Please draw the short shaft that takes the drive from a bevel gear to a belt pulley in a robot's wrist. Levels count along it from the forearm's middle plane.

The bought bevel gear has an 8 mm bore, a 3 mm cross hole at 21 and its back at 25; the shaft mustn't reach below 13. Two ball bearings, 10 x 26 x 8, sit at 25 to 33 and 42 to 50. A 3 mm spacer follows, then the pulley: 10 mm bore with a keyway for a 3 x 3 x 8 key, clamping face at 61.5. The pulley is held from its open end.

Peak torque is 4.6 N·m in both directions, at up to 4,500 rpm. The belt pulls with 350 N at level 59.8. Sixty a year.

The shaft has to locate everything along its length, so the bearings get a shoulder between them: 13 mm in diameter, from 33 to 42. Both bearing seats are ground to 10.005 mm for a light press.

On the gear side the shaft is 7.99 mm and starts at 13.5. A 3 mm cross hole at 21 takes a pin. This is the weakest place in torsion: 4,600 / (π x 8³ / 16 − 3 x 8² / 6) = 67 N/mm², modest for 42CrMo4.

On the other side the shaft ends at 61.2, 0.3 mm short of the pulley's face. A washer under an M4 screw in the shaft's end therefore clamps pulley, spacer and bearing against the shoulder. The key seat runs out of that end. Belt pull bends the shaft at the bearing's edge: 350 x 9.8 / 98 = 35 N/mm².

It is turned, key-seated and drilled, then ground.

The part in CadQuery (millimetres):

```python
"""Bend cross shaft. Its gear end, at level 13.5, is z = 0; z runs toward the pulley."""

import cadquery as cq

PITCH = {4: 0.7}
TAP_DRILL = {4: 3.3}
KEY_WIDTH, KEY_LENGTH, KEY_DEPTH = 3, 8, 1.8  # loose key DIN 6885 A, square in section; the depth of its seat
SEAT = 0.01  # half of it goes on a ground bearing journal, k5; all of it comes off the gear's seat
SHAFT_END = 61.2
CROSS_START = 13.5
CROSS_BEARING = 42
BEVEL_BORE, BEVEL_BACK, BEVEL_PIN_LEVEL = 8, 25, 21  # mitre gear
BEVEL_PIN = (3, 14)

# Steps that are given by their levels in the wrist.
CROSS_SHAFT = [
    (diameter, round(end - CROSS_START, 2))
    for diameter, end in [
        (BEVEL_BORE - SEAT, BEVEL_BACK + 0.3),
        (10 + SEAT / 2, BEVEL_BACK + 8),
        (13, CROSS_BEARING),
        (10 + SEAT / 2, SHAFT_END),
    ]
]


def stepped(steps, edge=0.5):
    """Points (r, z) along turned steps from z = 0, with a lead-in on each edge that stands out."""
    points, start = [], 0
    for k, (diameter, end) in enumerate(steps):
        r = diameter / 2
        first, last = (not 0 <= n < len(steps) or diameter - steps[n][0] > 3 * edge for n in (k - 1, k + 1))
        points += [(r - edge, start), (r, start + edge)] if first else [(r, start)]
        points += [(r, end - edge), (r - edge, end)] if last else [(r, end)]
        start = end
    return points


length = CROSS_SHAFT[-1][1]

shaft = (
    cq.Workplane("XZ")
    .polyline(stepped(CROSS_SHAFT) + [(0, length), (0, 0)])
    .close()
    .revolve(360, (0, 0, 0), (0, 1, 0))
)

pin_hole = (
    cq.Workplane("YZ", origin=(0, 0, BEVEL_PIN_LEVEL - CROSS_START))
    .circle(BEVEL_PIN[0] / 2)
    .extrude(5, both=True)
)

# The pulley's key seat runs out through the end of the shaft
run = 3
key_floor = cq.Plane(
    origin=(10 / 2 - KEY_DEPTH, 0, length - KEY_LENGTH / 2),
    xDir=(0, 0, 1),
    normal=(1, 0, 0),
)
key_seat = (
    cq.Workplane(key_floor)
    .center(run / 2, 0)
    .slot2D(KEY_LENGTH + run, KEY_WIDTH)
    .extrude(KEY_WIDTH)
)

# Blind tapped hole in the pulley end, drilled three pitches deeper
size, depth = 4, 10
end_face = cq.Workplane("XY", origin=(0, 0, length))
thread = end_face.circle(size / 2).extrude(-depth)
drilled = end_face.circle(TAP_DRILL[size] / 2).extrude(-depth - 3 * PITCH[size])

result = shaft.cut(pin_hole).cut(key_seat).cut(thread).cut(drilled)
```
